- Supports a perforated floor plate, which is lifted out by hand so that the dirt pan below can be washed.
- The plate's underside is 20 mm above the pan. Its edges are folded down; between the bends the underside is flat for 746 mm, and the folded walls stand 752 mm apart.
- Ribs run across the plate at 0, ±250 and ±460 mm from its middle. Under the pan, at each of these places, lies a joist 50 mm wide.
- The plate has 10 mm holes in rows 50 mm apart. The nearest rows are centred 25 mm to either side of the three middle ribs and 35 mm inward of the outer two, and the ribs must leave the holes open.
- Worst load: a 1,500 N heel directly above one rib.
- Lint, wash water and 70 % isopropanol reach it.
- Quantity: 1,000 a year.

Each rib stands on a joist, so it is squeezed rather than bent. A thin tube is enough: under a heel 50 mm long, two 1.5 mm walls carry 1,500/(2 × 1.5 × 50) = 10 MPa.

I chose 20 × 20 × 1.5 mm square tube in 304 stainless, sawn to length. It fills the 20 mm between plate and pan and gives flat faces to weld and to stand on. Five solid bars of that size would weigh about 12 kg; the tubes weigh about 3 kg, which matters for a floor that is lifted by hand.

- **Width:** 20 mm leaves at least 10 mm between the rib and the edges of the nearest holes.
- **Length:** 742 mm ends 2 mm short of the plate's bends at each side, so the rib lies flat against the plate.
- **Ends:** left open, 5 mm from the folded walls, so that wash water runs out.

CAD program (CadQuery, mm):

```python
"""Tread rib."""

import cadquery as cq

PANEL = 1.5
RIB = 20
RIB_L = 742
length = RIB_L
w = RIB
h = RIB
wall = PANEL
r = 2 * wall

outer = cq.Sketch().rect(w, h).vertices().fillet(r)
inner = cq.Sketch().rect(w - 2 * wall, h - 2 * wall).vertices().fillet(r - wall)

bar = (
    cq.Workplane("YZ")
    .workplane(offset=-length / 2)
    .placeSketch(outer)
    .extrude(length)
)
bore = (
    cq.Workplane("YZ")
    .workplane(offset=-length / 2)
    .placeSketch(inner)
    .extrude(length)
)

result = bar.cut(bore)
```
